Three 20 mm square slotted aluminium beams lie on top of each other and must act as one arm. This part joins them from the side, at two places along the arm. The beams' side slots are 20 mm apart in height, with 1.6 mm lips, a depth of 6 mm and M4 nuts inside that can slide along. An upward pull on the cutter at the arm's end tries to lift the top beam off with up to 180 N at one joint. Yearly need: four. It works outdoors in dry weather.

The joint has to hold 180 N across three slots, and a flat printed strip does that with a factor of about 2.4. It is PETG, 20 mm wide and 58 mm long, so it stays 1 mm inside the 60 mm stack at each end. Three 4.5 mm holes stand 20 mm apart.

At a hole the section is 15.5 x 7.5 mm, and 180 N gives 1.5 MPa in plain tension. But the strip sits on one side only, its middle 10 + 3.75 = 13.75 mm from the beams' centre line, so the pull bends it too: 180 x 13.75 = 2475 N mm, over 15.5 x 7.5² / 6 = 145 mm³, gives 17 MPa. Together that is about 19 MPa, and PETG yields at about 45 MPa. Thickness follows from the screw: an M4 x 12 through 7.5 mm reaches 4.5 mm into the slot, which fills most of the nut's thread and stays clear of the floor at 6 mm. The strip is printed lying flat, so the pull runs along the layers, and solid, so that it doesn't crush under the screw heads.

The part in FreeCAD (millimetres):

```python
"""Tie plate."""

import FreeCAD as App
import Part
from FreeCAD import Vector

CLEAR = {2: 2.4, 2.5: 2.9, 2.9: 3.2, 3: 3.4, 3.5: 3.9, 4: 4.5, 4.2: 4.6, 5: 5.5, 6: 6.6, 8: 9}
DECK_Z = 130
PROFILE = 20
HALF = PROFILE / 2
TAIL_CARRIAGE = dict(height=28, gap=6, width=59, body=42, flange=9, length=67, steel=45, holes=(32, 49), thread=6, deep=9)
BEAM_Z = DECK_Z + TAIL_CARRIAGE["height"]
BEAM_AXES_Z = [BEAM_Z + HALF + k * PROFILE for k in range(3)]
TIE_PLATE_T = 7.5
TIE_PLATE_H = 58


def through(shape, d, points):
    box = shape.BoundBox
    holes = [Part.makeCylinder(d / 2, box.ZLength + 2, Vector(x, y, box.ZMin - 1)) for x, y in points]
    return shape.cut(holes)


def plate(size, radius, thickness):
    box = Part.makeBox(size[0], size[1], thickness, Vector(-size[0] / 2, -size[1] / 2, 0))
    corners = [e for e in box.Edges if e.BoundBox.ZLength > thickness / 2]
    return box.makeFillet(radius, corners)


TIE_PLATE_HOLES = [(0, z - BEAM_AXES_Z[1]) for z in BEAM_AXES_Z]

tie = plate((PROFILE, TIE_PLATE_H), 1, TIE_PLATE_T)
tie = through(tie, CLEAR[4], TIE_PLATE_HOLES)

result = tie
Part.show(result)
```
